We need the link between elbow and wrist of a small robot arm. Datum: z is the elbow axis, x points to the wrist, and the wrist's centre line is z = 0.

Elbow end: the joint's output flange is Ø75 h6 and ends at z 50.5. It has eight M3 radial threads at z 54.4, every 45° from 22.5°, and slots for two Ø3 dowels at radius 34.8, 90° and 225° from x. A 9 mm band sits on Ø81.6. Everything above z 59.5 turns against this part.

Wrist end: the housing's collar has a Ø61 H7 bore from x 178.7 to its ledge at x 185.5. Eight M2.5 screws enter radially at x 182.2, every 45° from 22.5° off the z axis. Two Ø3 dowels stand 4 mm out of the ledge at (y, z) = (−27.8, 0) and (19.7, 19.7). A 7.5 mm band on Ø67.6 covers this seam from x 178 to 185.5, and its lip seals against this part's end face at x 178.

A 3.2 mm wire bundle passes through. The elbow can apply 70 N m. Splashes and wiping; 600 a year.

The two ends face at right angles, so the link is a bent tube, and its hollow must bend with it for the wires. A356, gravity die cast round a sand core, gives both in one piece. Only the ends are milled and drilled.

The outside runs from Ø84 at the elbow through about Ø58 to Ø70 at the wrist. The wall is about 4 mm along the tube. Strength does not set it: at the slimmest section, 57.6 mm outside and 49.6 mm inside, the elbow's 70 N m gives 70,000 × 28.8 / 243,000 = 8 MPa.

The end rings thicken to 10 mm or more. At the elbow this makes a ledge behind the Ø75 collar for two pressed dowels. At the wrist it gives the Ø61 spigot metal for radial threads and dowel slots. The slots point at the axis, so the spigot alone centres and the slot flanks take the torque. The spigot stops 0.2 mm short of the ledge.

The part in FreeCAD (millimetres):

```python
"""Forearm."""

import FreeCAD as App
import Part
from FreeCAD import Vector
from math import cos, radians, sin

FOREARM = 228
WRIST_OFFSET = 115
LARGE = dict(band=9)
MEDIUM = dict(screw=3, band=9, spigot=37.5, seam_screws=8, seam_z=-5.1)
SMALL = dict(screw=2.5, band=7.5, spigot=30.5, seam_screws=8, seam_screw=8, seam_z=-4.2)
LEAD = 0.4
SEAM_FIT = 0.01
TURNING_GAP = 0.7
BAND_WALL = 1.2
DOWEL = 3
DOWEL_HOLE = 4.8
DOWEL_INSET = 2.7
DOWEL_ANGLES = [90, 225]
DOWEL_TIGHT, SLOT_PLAY, SLOT_ROOM = 0.02, 0.02, 0.6  # press of a seam's dowel; its slot is so much wider and longer than it
EDGE_BREAK = 0.4  # on cut rims that a hand meets
SHOULDER = dict(output=53, port=50)
ELBOW = dict(gear=MEDIUM, r=42, output=55)
WRIST = dict(gear=SMALL, r=35, output=67.5, port=42.5)
COLLAR_EDGE = 0.7
WRIST_STEP = WRIST["output"] + SMALL["band"] + WRIST["port"]
SHOULDER_STEP = SHOULDER["output"] + LARGE["band"] + SHOULDER["port"]
FOREARM_SEAM = SHOULDER_STEP - ELBOW["output"] - (WRIST_OFFSET - WRIST_STEP)
FOREARM_END = FOREARM - WRIST["port"] - SMALL["band"]
FOREARM_ROWS = [(0, FOREARM_SEAM - MEDIUM["band"], 0, 42, 31.3), (2, 37, 10, 41.3, 33), (8.5, 24, 23, 39.4, 34.5),
                (19, 13, 36, 36.2, 32.2), (33, 5, 51, 33, 29), (49, -0.5, 69, 30.4, 26.4), (67, -2.5, 85, 29, 25),
                (88, -2.5, 90, 28.8, 24.8), (110, -2.5, 90, 29.4, 25.2), (133, -2, 90, 30.8, 26.5),
                (156, -1, 90, 32.6, 27), (FOREARM_END, 0, 90, 35, 25)]
PITCH = {2: 0.4, 2.5: 0.45, 3: 0.5, 4: 0.7, 6: 1, 8: 0.5, 16: 1.5}
CLEAR = {2: 2.2, 2.5: 2.9, 3: 3.4, 4: 4.5, 6: 6.6}
SUNK, UNREAMED = 0.2, 0.6  # a countersunk head below a round face; what a reamer leaves of a blind hole


def polar(r, angle, z=0):
    return Vector(r * cos(radians(angle)), r * sin(radians(angle)), z)


def frame(origin, x_dir, z_dir):
    return App.Placement(origin, App.Rotation(x_dir, z_dir.cross(x_dir), z_dir, "ZXY"))


def broken(points):
    """An outline of (r, z) or (r, z, chamfer), with its chamfers cut."""
    out = []
    for k, p in enumerate(points):
        here = Vector(p[0], 0, p[1])
        if len(p) == 2:
            out.append(here)
            continue
        for q in (points[k - 1], points[(k + 1) % len(points)]):
            way = Vector(q[0], 0, q[1]) - here
            way.normalize()
            out.append(here + way * p[2])
    return out


def half_section(points):
    outline = broken(points)
    return Part.Face(Part.makePolygon(outline + [outline[0]]))


def revolved(points):
    return half_section(points).revolve(Vector(0, 0, 0), Vector(0, 0, 1), 360)


def placed(shape, place):
    return shape.transformed(place.toMatrix())


def facing(r, angles, z, way=1):
    """Mouths of holes on a bolt circle, in a face that looks up or down."""
    return [frame(polar(r, a, z), polar(1, a), Vector(0, 0, way)) for a in angles]


def radial(r, angles, z):
    return [frame(polar(r, a, z), Vector(0, 0, 1), polar(1, a)) for a in angles]


def drilled(places, d, depth, sink=0, ream=False, slot=None):
    return dict(places=places, d=d, depth=depth, sink=sink, ream=ream, slot=slot, tap=0)


def tapped(places, d, depth):
    return dict(places=places, d=round(d - PITCH[d], 2), depth=depth + 2 * PITCH[d], sink=0, ream=False,
                slot=None, tap=d, tap_depth=depth)


def slot_shape(length, width, depth):
    a, w, z = (length - width) / 2, width / 2, -depth
    outline = Part.Wire([
        Part.LineSegment(Vector(-a, -w, z), Vector(a, -w, z)).toShape(),
        Part.Arc(Vector(a, -w, z), Vector(a + w, 0, z), Vector(a, w, z)).toShape(),
        Part.LineSegment(Vector(a, w, z), Vector(-a, w, z)).toShape(),
        Part.Arc(Vector(-a, w, z), Vector(-a - w, 0, z), Vector(-a, -w, z)).toShape(),
    ])
    return Part.Face(outline).extrude(Vector(0, 0, depth + 1))


def hole_shape(h):
    """What a hole takes away, from its mouth down: countersink, thread or slot, shank, drill point."""
    r, depth = h["d"] / 2, h["depth"]
    mouth = [(r, 1)]
    if h["tap"]:
        mouth = [(h["tap"] / 2, 1), (h["tap"] / 2, -h["tap_depth"]), (r, -h["tap_depth"])]
    if h["sink"]:
        mouth = [(h["sink"] / 2 + 1, 1), (r, r - h["sink"] / 2)]
    if h["ream"]:
        mouth, r = [(r, 1), (r, UNREAMED - depth), (r - 0.1, UNREAMED - depth)], r - 0.1
    tool = revolved([(0, 1), *mouth, (r, -depth), (0, -depth - 0.3 * h["d"])])
    if h["slot"]:
        tool = tool.fuse(slot_shape(**h["slot"])).removeSplitter()
    return tool


def cut_holes(part, holes):
    for h in holes:
        shape = hole_shape(h)
        part = part.cut([placed(shape, place) for place in h["places"]])
    return part


def doweled(places, tight=0):
    return drilled(places, DOWEL - tight, DOWEL_HOLE, ream=True)


def slotted(places, pin=DOWEL, depth=DOWEL_HOLE):
    """A dowel's free end stands in a slot that points at the axis: the spigot alone centres, and the slot's flanks take the torque."""
    return drilled(places, pin - 0.2, depth, slot=dict(length=pin + SLOT_ROOM, width=pin + SLOT_PLAY, depth=depth - UNREAMED))


def seam_angles(g):
    return [360 / g["seam_screws"] * (k + 0.5) for k in range(g["seam_screws"])]


def seam_dowels(g, seam, z, way=1):
    return [seam * at for at in facing(g["spigot"] - DOWEL_INSET, DOWEL_ANGLES, z, way)]


def collar_holes(size, seam):
    """Radial screws under the band draw the thin collar down on the spigot; two dowels in the ledge take the torque."""
    g = size["gear"]
    places = [seam * at for at in radial(size["r"] - BAND_WALL, seam_angles(g), g["seam_z"])]
    return [drilled(places, CLEAR[g["screw"]], size["r"] - g["spigot"], sink=2.24 * g["screw"] + 2 * SUNK),
            doweled(seam_dowels(g, seam, -g["band"]), DOWEL_TIGHT)]


def spigot_holes(g, seam, short=0.2):
    """short: how far the spigot's end stays off the ledge."""
    places = [seam * at for at in radial(g["spigot"] - SEAM_FIT, seam_angles(g), g["seam_z"])]
    return [tapped(places, g["screw"], g["seam_screw"] - 1.5), slotted(seam_dowels(g, seam, short - g["band"], -1))]


def collar_profile(size):
    g, r = size["gear"], size["r"] - BAND_WALL
    return [(g["spigot"], -g["band"]), (r, -g["band"]), (r, -TURNING_GAP), (g["spigot"], -TURNING_GAP, LEAD)]


def rim_chamfer(r, z, way=1):
    """What a chamfer takes off a face that looks up or down, from the radius r outward."""
    return revolved([(r - 0.2, z + 0.2 * way), (r + 1.2, z + 0.2 * way), (r + 1.2, z - 1.2 * way)])


def collar_edge(size):
    """The bright chamfer beside the band."""
    return rim_chamfer(size["r"] - COLLAR_EDGE, -size["gear"]["band"])


def spigot_profile(size):
    """From the link's skin to the end of its spigot."""
    g, r = size["gear"], size["r"] - BAND_WALL
    return [(r, 0), (r, -TURNING_GAP), (g["spigot"] - SEAM_FIT, -TURNING_GAP), (g["spigot"] - SEAM_FIT, 0.2 - g["band"], LEAD)]


FOREARM_ELBOW = App.Placement(Vector(0, 0, FOREARM_SEAM), App.Rotation())
FOREARM_WRIST = frame(Vector(FOREARM_END, 0, 0), Vector(0, 0, -1), Vector(-1, 0, 0))


def forearm_body(inside=False):
    """The forearm's skin, or its room, which runs out past both ends."""
    rows = []
    for x, z, turn, outer, inner in FOREARM_ROWS:
        row = Part.Wire([Part.makeCircle(inner if inside else outer)])
        row.Placement = App.Placement(Vector(x, 0, z), App.Rotation(Vector(0, 1, 0), -turn))
        rows.append(row)
    body = Part.makeLoft(rows, True, False, False, 8)
    if inside:
        ends = [f for f in body.Faces if isinstance(f.Surface, Part.Plane)]
        body = body.fuse([f.extrude(f.normalAt(0, 0) * 13) for f in ends]).removeSplitter()
    return body


def forearm_holes():
    return collar_holes(ELBOW, FOREARM_ELBOW) + spigot_holes(SMALL, FOREARM_WRIST)


skin, room = forearm_body(), forearm_body(inside=True)
part = skin.fuse(placed(revolved(collar_profile(ELBOW)), FOREARM_ELBOW)).removeSplitter()
part = part.cut(placed(collar_edge(ELBOW), FOREARM_ELBOW))
spigot = revolved([(0, 0), *spigot_profile(WRIST), (0, 0.2 - SMALL["band"])])
part = part.fuse(placed(spigot, FOREARM_WRIST)).removeSplitter()
part = part.cut(placed(rim_chamfer(WRIST["r"] - EDGE_BREAK, 0, -1), FOREARM_WRIST))
part = part.cut(room)
part = cut_holes(part, forearm_holes())

result = part.removeSplitter()
Part.show(result)
```
